A launch stand for a small drone needs a short boom that holds a pulley ahead of its centre post and climbs toward it at 11°. Along the boom from the post's axis, M5 bolts in 8 mm sleeves cross it sideways at 0 and 38 mm to the stand's head and at 312 and 340 mm to two fork plates, all on faces 20 mm apart, and the pulley, 26 mm in diameter, turns 380 mm ahead. The launch line runs back along the boom's flat top with 130 N and leaves the pulley 15° lower than it came, while a steel ring on the line rests on that top about 100 mm ahead of the post; 2,000 a year, used outdoors.

The line turns by 15° at the pulley, so it presses it down with 2 x 130 N x sin 7.5° = 34 N. That acts 342 mm ahead of the front head bolt and bends the boom with 11.6 N m.

A square tube gives flat sides for the plates and a flat top for the ring. In 20 x 20 x 1.5 mm it has about 590 mm³ at the bolt, since the holes lie in the side walls near the neutral axis. The stress is 20 MPa. The 20 mm between the plates sets the width, and this common wall is ample.

I saw it square to 364 mm, from 12 mm behind the post's axis to 352 mm ahead, which leaves 15 mm to the pulley's rim. The four holes are 8.2 mm, so the sleeves take the bolts' clamping. It is 6063-T6, as nothing is welded to it, with powder coating against the weather.

The part in CadQuery (millimetres):

```python
"""Rail, drawn along Z from its front end at z = 0, with its top toward -Y. The constants count from the post's axis, minus being ahead; that axis lies at z = 352."""

import cadquery as cq

TUBE = 20
TUBE_WALL = 1.5
TUBE_R = 2
RAIL = (-352, 12)  # front, rear
RAIL_BOLTS = (-38, 0)
FORK_BOLTS = (-340, -312)
SPACER_HOLE = 8.2

length = RAIL[1] - RAIL[0]

bore = (
    cq.Workplane("XY")
    .rect(TUBE - 2 * TUBE_WALL, TUBE - 2 * TUBE_WALL)
    .extrude(length)
    .edges("|Z")
    .fillet(TUBE_R - TUBE_WALL)
)

holes = (
    cq.Workplane("YZ")
    .pushPoints([(0, z - RAIL[0]) for z in FORK_BOLTS + RAIL_BOLTS])
    .circle(SPACER_HOLE / 2)
    .extrude(TUBE, both=True)
)

result = (
    cq.Workplane("XY")
    .rect(TUBE, TUBE)
    .extrude(length)
    .edges("|Z")
    .fillet(TUBE_R)
    .cut(bore)
    .cut(holes)
)
```
